This door covers the upper wheel of a meat bandsaw. The wheel housing is open on one side, and all positions are measured on that opening's plane from its top front corner: back and down.

- The housing is 276 mm long, 256 high at the front and 306 at the back, with a sloping lower edge. A lip 12 mm wide runs down its front edge. Behind 276 mm a column's face continues the plane. The blade runs through a slot in the lower edge 268 back, its teeth 13 mm inside the plane. Below the slot a cover encloses it, with its side 6 mm inside the plane.
- Two hinge sockets, 23 mm long, are welded to the door's rear edge, 283 back, with their lower ends 61 and 241 down.
- Two M22 quarter-turn latches, with flats 20 mm apart facing up and down, sit 49 back, 36 and 231 down. Their tongues bear behind a 1.9 mm thick catch in the opening's plane, 13.9 mm behind the door's outer face.
- It is opened by hand for cleaning, in a damp room. 1,200 a year.

The latches settle the depth: 13.9 mm less the 1.9 mm catch leaves 12 mm between the door's face and the opening. So the door is a shallow pan with a 12 mm rim, laser cut and folded from 1.52 mm DC01 steel and powder coated after the sockets are welded on.

The rim does four jobs. It stiffens a thin sheet about 280 mm wide, it rests on the front lip and on the column, and at the back it gives the sockets a face to be welded to. The outline runs from 4 to 283 mm back, 3 to 4 mm inside the housing at the top and front. The lower edge follows the housing's slope 8 mm below it and ends 315.5 mm down at the rear, with its rim all the way.

There the rim does its fourth job: it keeps fingers from the blade. A lower rear corner without a rim leaves a hole 14 mm long, and 16 mm wide from the door's sheet to the blade's cover, so a finger can reach the running teeth with the door shut. A rim that stays inside the housing, 303.5 mm down at the rear, still passes 6 mm above the cover's top edge, which is 307 down, and leaves a gap of almost 9 mm. So the rim hangs almost 6 mm below that edge where the blade passes. The slit between rim and cover is 6 mm wide, and from it to the teeth is almost 6 mm up and 7 mm in, together almost 13 mm. ISO 13857 asks for 10 mm behind such a slit.

The latch holes are 22.3 mm round with flats 20.2 mm apart, so the latch bodies can't turn with the spindle.

CAD program (CadQuery, mm):

```python
"""Upper door."""

from math import atan2, degrees, radians, tan
import cadquery as cq

SHEET = 1.52
WALL = 1.9
RELIEF = 2.5  # a flange stops so many thicknesses short of a corner
D = 410
DOOR_RIM = 12
TOP = 1421
COLUMN = 70
HEAD_Y0, HEAD_Y1, HEAD_Z0, HEAD_Z1 = 62, D - WALL - COLUMN, 1165, 1115
HEAD_SLOPE = degrees(atan2(HEAD_Z0 - HEAD_Z1, HEAD_Y1 - HEAD_Y0))
UPPER_DOOR_Y1 = 345
UPPER_LATCH_Y = 111
UPPER_LATCH_Z = (1190, 1385)


def flange(side, t, gap, rim, length):
    """A rim folded up from the edge of a sheet, with a rounded bend."""
    return (
        cq.Workplane(side)
        .moveTo(t, 0)
        .lineTo(2 * t - gap, 0)
        .tangentArcPoint((-gap, 2 * t), relative=False)
        .lineTo(-gap, rim)
        .lineTo(t - gap, rim)
        .lineTo(t - gap, 2 * t)
        .tangentArcPoint((2 * t - gap, t), relative=False)
        .lineTo(t, t)
        .close()
        .extrude(length)
    )


def pan(corners, t, rims):
    """A sheet with its outer face on the YZ plane, and a rim of that height folded from each side; corners run anticlockwise."""
    gap, n, normal = RELIEF * t, len(corners), cq.Vector(1, 0, 0)
    points = [cq.Vector(0, y, z) for y, z in corners]
    ways = [(points[(k + 1) % n] - points[k]).normalized() for k in range(n)]
    flat = []
    for k in range(n):
        a, b = ways[k - 1], ways[k]
        flat.append(points[k] + normal.cross(a + b) * (gap / (1 + a.dot(b))))

    body = cq.Workplane("YZ").polyline([(p.y, p.z) for p in flat]).close().extrude(t)
    for k in range(n):
        if not rims[k]:
            continue
        side = cq.Plane(origin=flat[k], xDir=normal.cross(ways[k]), normal=ways[k])
        length = (flat[(k + 1) % n] - flat[k]).Length
        body = body.union(flange(side, t, gap, rims[k], length))

        # ears close the corners
        start = -1.2 * t if rims[k - 1] else 0
        end = length + (1.2 * t if rims[(k + 1) % n] else 0)
        ears = (
            cq.Workplane(side)
            .workplane(offset=start)
            .moveTo(t / 2 - gap, (gap + rims[k]) / 2)
            .rect(t, rims[k] - gap)
            .extrude(end - start)
        )
        body = body.union(ears)
    return body


def latch_holes(places):
    """Round, with two flats that keep the latch from turning."""
    on = cq.Workplane("YZ", origin=(-10, 0, 0))
    rounds = on.pushPoints(places).circle(11.15).extrude(20)
    flats = on.pushPoints(places).rect(24, 20.2).extrude(20)
    return rounds.intersect(flats)


# the lower edge hangs below the housing, past the top of the blade's cover, to keep fingers out
length, top, front = UPPER_DOOR_Y1 - HEAD_Y0, -3.5, HEAD_Z0 - 9 - TOP
back = front - (length - 4) * tan(radians(HEAD_SLOPE))

result = pan(
    [(4, top), (4, front), (length, back), (length, top)],
    SHEET,
    [DOOR_RIM] * 4,
).cut(latch_holes([(UPPER_LATCH_Y - HEAD_Y0, z - TOP) for z in UPPER_LATCH_Z]))
```
